The battery of a small indoor robot hangs low, through an opening in the base plate. This part carries it from below.

- Battery: 82 mm long, 150 mm wide, 100 mm high, 2.1 kg, with its edges rounded to a 4 mm radius. Its underside has to lie 58 mm below the plate's top surface.
- Opening: 83 mm long and 160 mm wide in a 3 mm steel plate. Its front and rear edges keep the battery from sliding lengthwise.
- The plate has four M4 threads, 181 mm apart across the robot and 40 mm along it. A strap over the battery shares these screws and lies on top of the part.
- Nothing may hang lower than 64 mm below the plate's top, where the outer cover ends.
- The battery is changed from above.
- Five trays a year.

The plate already holds the battery fore and aft, so the tray only has to carry it and hold it sideways. One bent strip does both: two flanges on the plate, two legs through the opening, and a floor between them.

The strip is 2 mm aluminium 5052, which bends well to a 2 mm inner radius, and is 60 mm wide. The legs stand 151 mm apart inside, 1 mm more than the battery. Outside they measure 155 mm and pass the 160 mm opening. The underside lies 60 mm below the plate's top, within the 64 mm.

The battery's 21 N on a 153 mm span bends the floor with 21 × 153/8 = 400 Nmm, or 10 MPa, so jolts are no concern. The flanges have four 4.5 mm holes and lie flat, for the strap to stack on them. The piece is laser-cut and given four bends.

The model, in FreeCAD:

```python
"""Battery tray."""

import math
import FreeCAD as App
import Part
from FreeCAD import Vector

SIDES = (1, -1)  # left, right
CLEAR = {3: 3.4, 4: 4.5, 5: 5.5, 6: 6.6}
PLATE_Z = 115
PLATE_T = 3
BATTERY = (82, 150, 100)
BATTERY_Z = 60
TRAY_T = 2
TRAY_FLANGE = 20
STRAP_W = 60
PLATE_TOP = PLATE_Z + PLATE_T


def grid(dx, dy, about=(0, 0)):
    return [(about[0] + i * dx / 2, about[1] + j * dy / 2) for j in SIDES for i in SIDES]


TRAY_HOLES = (STRAP_W - 20, BATTERY[1] + 1 + 2 * TRAY_T + TRAY_FLANGE + 6)


def bore(shape, places, d, depth):
    """Flat-bottomed holes down the Z of each place."""
    return shape.cut([Part.makeCylinder(d / 2, depth, p - Vector(0, 0, depth)) for p in places])


def level(points, z):
    return [Vector(x, y, z) for x, y in points]


def edges_at(shape, points):
    return [e for e in shape.Edges if any(e.CenterOfMass.distanceToPoint(p) < 1e-4 for p in points)]


def strip(path, t, width):
    """Sheet bent along the middle line path (x, z), with an inner radius of bend_radius(t), and round corners at its ends."""
    points = [Vector(x, 0, z) for x, z in path]
    ways = [(b - a).normalize() for a, b in zip(points, points[1:])]
    lefts = [Vector(-w.z, 0, w.x) * (t / 2) for w in ways]
    miters = [(lefts[i] + lefts[i + 1]) * (1 / (1 + ways[i].dot(ways[i + 1]))) for i in range(len(ways) - 1)]
    shifts = [lefts[0]] + miters + [lefts[-1]]

    outline = [p - s for p, s in zip(points, shifts)] + [p + s for p, s in zip(points[::-1], shifts[::-1])]
    side = Part.Face(Part.makePolygon(outline + outline[:1]))
    side.translate(Vector(0, -width / 2, 0))
    part = side.extrude(Vector(0, width, 0))

    inner, outer = [], []
    for p, s, a, b in zip(points[1:], shifts[1:], ways, ways[1:]):
        inward = s * math.copysign(1, b.cross(a).y)
        inner.append(p + inward)
        outer.append(p - inward)
    part = part.makeFillet(bend_radius(t), edges_at(part, inner))
    part = part.makeFillet(bend_radius(t) + t, edges_at(part, outer))

    corners = [Vector(x, k * width / 2, z) for x, z in (path[0], path[-1]) for k in SIDES]
    return part.makeFillet(3, edges_at(part, corners))


def bend_radius(t):
    return {2: 2, 3: 4, 6: 6}[t]


TRAY_LEG = BATTERY[1] / 2 + 0.5 + TRAY_T / 2


def hat(flange_z, crown_z):
    reach = TRAY_HOLES[1] / 2 + 8
    return [(-reach, flange_z), (-TRAY_LEG, flange_z), (-TRAY_LEG, crown_z), (TRAY_LEG, crown_z), (TRAY_LEG, flange_z), (reach, flange_z)]


TRAY_PATH = hat(TRAY_T / 2, BATTERY_Z - PLATE_TOP - TRAY_T / 2)

part = strip(TRAY_PATH, TRAY_T, STRAP_W)
part = bore(part, level(grid(*TRAY_HOLES[::-1]), TRAY_T), CLEAR[4], TRAY_T)

result = part
Part.show(result)
```
